The free tip of a ball screw runs inside a hollow rod that slides over it. Something must keep the tip from swinging. Datum: the shoulder where the 10 mm screw steps down to its tip.
- Tip: 5.94 mm across, 9 mm long, with a groove for an E-clip (9 mm outside) starting at 6.3 mm.
- Tube: 15.4 mm steel bore, sliding 150 mm at up to 500 mm/s without turning. It is pushed over this part in assembly.
- The screw turns at up to 3,000 rpm.
- Sideways movement of the tip: 0.4 mm at most from centre.
- Side force: about 2 N.
- The air in the tube, 28 cm³ a stroke, must get past.
- No regreasing. 4,000 needed yearly.

It slides on steel inside and out with little load and no service, which is a job for moulded acetal.

The outside is 15.0 mm and the bore 6.15 mm. Together these plays let the tip move 0.3 mm from centre. The 0.2 mm gap round the rim is also the air's way: about 9.5 mm², so at 500 mm/s the air passes at some 10 m/s, and no extra holes are needed.

A solid ring would sink as it cools. I make it a hub, a web and a rim, each about 1.4 mm thick, by recessing both faces 2.3 mm.

At 6 mm long it keeps 0.3 mm of end play under the clip and can float. The clip's 9 mm covers the hub. Chamfers of 0.5 mm on the rim guide the tube over it.

The part in build123d (millimetres):

```python
"""Tip support. Hub, web and rim; it floats on the screw's tip, and air passes in its play."""

from build123d import *

LEAD_IN = 0.5  # chamfer on both ends of the bore and of the rim
EDGE = 0.3  # fillet radius at the floors of the recesses
SUPPORT_L, SUPPORT_WALL, SUPPORT_LEAN = 6, 1.4, 0.1
SUPPORT_PLAY = 0.4
SUPPORT_BORE = 6.15
ROD_BORE = 15.4


def half_section(points):
    """A closed (radius, z) outline, to be revolved about z."""
    with BuildSketch(Plane.XZ) as section:
        Polygon(*points, align=None)
    return section.sketch


def ring_section(bore, outside, length, edge):
    a, b = bore / 2, outside / 2
    return half_section([(a + edge, 0), (b - edge, 0), (b, edge), (b, length - edge), (b - edge, length), (a + edge, length), (a, length - edge), (a, edge)])


outside = ROD_BORE - SUPPORT_PLAY
hub, rim, depth = SUPPORT_BORE / 2 + SUPPORT_WALL, outside / 2 - SUPPORT_WALL, (SUPPORT_L - SUPPORT_WALL) / 2
with BuildPart() as support:
    revolve(ring_section(SUPPORT_BORE, outside, SUPPORT_L, LEAD_IN), Axis.Z)
    for face, floor in ((0, depth), (SUPPORT_L, SUPPORT_L - depth)):
        with BuildSketch(Plane.XZ) as recess:
            Polygon((hub, face), (rim, face), (rim - SUPPORT_LEAN, floor), (hub + SUPPORT_LEAN, floor), align=None)
            fillet([v for v in recess.vertices() if abs(v.Y - floor) < EDGE], EDGE)
        revolve(axis=Axis.Z, mode=Mode.SUBTRACT)

result = support.part
```
